Background: in a small motorized toy, two flat steel rails carry the drive's intermediate shaft. Their front ends must be hung from the main beam.

- Main beam: plastic, 12.5 mm square, upper edges rounded by 1 mm, with a 4.2 mm crossways hole at mid height.
- Rails: 12.7 mm wide, one on each side. Their M4 screws sit 12.7 mm below the beam's crossways hole, and their inner faces are 14.5 mm apart.
- The rails' nuts go on the inside, 7 mm across flats and 3.2 mm high.
- Directly in front, 12.7 mm from the crossways hole, another part is screwed to the beam's top. It is bent up behind its screw: up to 1 mm above the beam it reaches 6 mm back from the screw, and higher up a little more.
- Load: up to about 10 N along the rails, from the drive and from a child leaning on the toy.
- It should be reusable on the kit's 12.7 mm grid.
- Annual need: 12,000.

The rails need two faces 14.5 mm apart, parallel to the beam and fixed at its crossways hole. A strip folded over the beam gives both with one screw.

I use 12.7 × 1 mm S235, zinc plated, from a progressive die. There is one hole on top and three down each leg. With a 1 mm inside radius and bends midway between holes, the U is 12.53 mm wide inside, so it slides over the 12.5 mm beam and cannot rock much. The beam's rounded edges clear the bends.

The first leg hole then falls on the beam's crossways hole and the second on the rails' screws. At that height the nuts sit inside the legs, about 2.4 mm below the beam. The third hole is spare. The strip is 12.7 mm wide and lies 1 mm high on the beam, so it stays only 12.7 - 6.35 - 6 = 0.35 mm clear of the part in front. The screws' play in their holes can close that, so the two are held apart while their screws are tightened.

The part in CadQuery (millimetres):

```python
"""Saddle, drawn upside down: its top's outer face lies on z = 0 with the hole at the origin, and the legs point up.

The beam runs along X, and its crossways hole lies at z = 7.27.
"""

from math import radians
import cadquery as cq

PITCH = 12.7
HOLE = 4.2
STRIP_W, STRIP_T = 12.7, 1  # mild steel that a hand can bend and bend back
BEND_R, BEND_K = 1, 0.38
LEG_HOLES = 3


def bend_allowance(angle):
    return radians(angle) * (BEND_R + BEND_K * STRIP_T)


def bend_run(angle):
    """The flat from a hole to a bend that lies midway between two holes."""
    return (PITCH - bend_allowance(angle)) / 2


run = start = bend_run(90)
outer = BEND_R + STRIP_T
half = start + outer  # from the middle to a leg's outer face
stations = [outer + run + i * PITCH for i in range(LEG_HOLES)]
top = stations[-1] + STRIP_W  # above the legs' round ends

# The bent strip seen along the beam
strip = (
    cq.Workplane("YZ")
    .moveTo(-half, top)
    .lineTo(-half, outer)
    .tangentArcPoint((-start, 0), relative=False)
    .lineTo(start, 0)
    .tangentArcPoint((half, outer), relative=False)
    .lineTo(half, top)
    .lineTo(half - STRIP_T, top)
    .lineTo(half - STRIP_T, outer)
    .tangentArcPoint((start, STRIP_T), relative=False)
    .lineTo(-start, STRIP_T)
    .tangentArcPoint((STRIP_T - half, outer), relative=False)
    .lineTo(STRIP_T - half, top)
    .close()
    .extrude(STRIP_W, both=True)
)

# The legs' outline, with round ends
outline = (
    cq.Workplane("XZ")
    .moveTo(-STRIP_W / 2, -STRIP_T)
    .lineTo(STRIP_W / 2, -STRIP_T)
    .lineTo(STRIP_W / 2, stations[-1])
    .threePointArc((0, stations[-1] + STRIP_W / 2), (-STRIP_W / 2, stations[-1]))
    .close()
    .extrude(2 * half, both=True)
)

leg_holes = (
    cq.Workplane("XZ")
    .pushPoints([(0, z) for z in stations])
    .circle(HOLE / 2)
    .extrude(2 * half, both=True)
)
top_hole = cq.Workplane("XY").circle(HOLE / 2).extrude(2 * STRIP_T, both=True)

result = strip.intersect(outline).cut(leg_holes).cut(top_hole)
```
